Between the two magnet sets of a small stepper rotor sits a separator. Its job is to keep the sets magnetically apart while the whole rotor is pressed together.

What it has to suit:
- iron packs on both faces, 17 mm across, with tooth grooves that reach in to 16 mm diameter
- a 5.05 mm shaft seat, on which the spacer needn't grip
- two press pins, 5.5 mm either side of the axis, that fit 1.2 mm holes in the packs and must pass freely
- an air gap of 0.07 mm between rotor and stator, the path that the flux should prefer
- up to 1.5 mm of rotor length

It turns at up to 6,000 rpm, and low inertia helps. The faces are bonded to the packs. We need 5,000 a year.

The material must not carry flux, which rules out plain steel. Brass would do, but it weighs about three times as much as aluminium and would add inertia, so I take 5052-H32 sheet.

Flux that goes round through the stator crosses the 0.07 mm air gap twice, out and back, which makes 0.14 mm. A thickness of 1 mm is seven times that, so the flux still prefers the stator, and the spacer stays inside the 1.5 mm allowed. The outside diameter is 15 mm. That supports the packs nearly to their teeth and stays clear of the grooves at 16 mm.

The 5.1 mm bore slides over the 5.05 mm seat; the packs do the gripping. The two pin holes are 1.4 mm, so the pins clock the iron and never bind in the spacer.

The part is flat with round holes only, so it is pierced and blanked from sheet in one die. Tumbling takes off the burrs, which would otherwise hold the packs apart.

CAD program (CadQuery, mm):

```python
"""Middle spacer."""

import cadquery as cq

MAGNET_D = 15
MIDDLE_T = 1
LOOSE_BORE = 5.1
JIG_CLEAR = 1.4
JIG_R = 5.5

JIG_HOLES = [(JIG_R, 0), (-JIG_R, 0)]
thick = MIDDLE_T

washer = (
    cq.Workplane("XY")
    .circle(MAGNET_D / 2)
    .circle(LOOSE_BORE / 2)
    .pushPoints(JIG_HOLES)
    .circle(JIG_CLEAR / 2)
    .extrude(thick)
)

result = washer
```
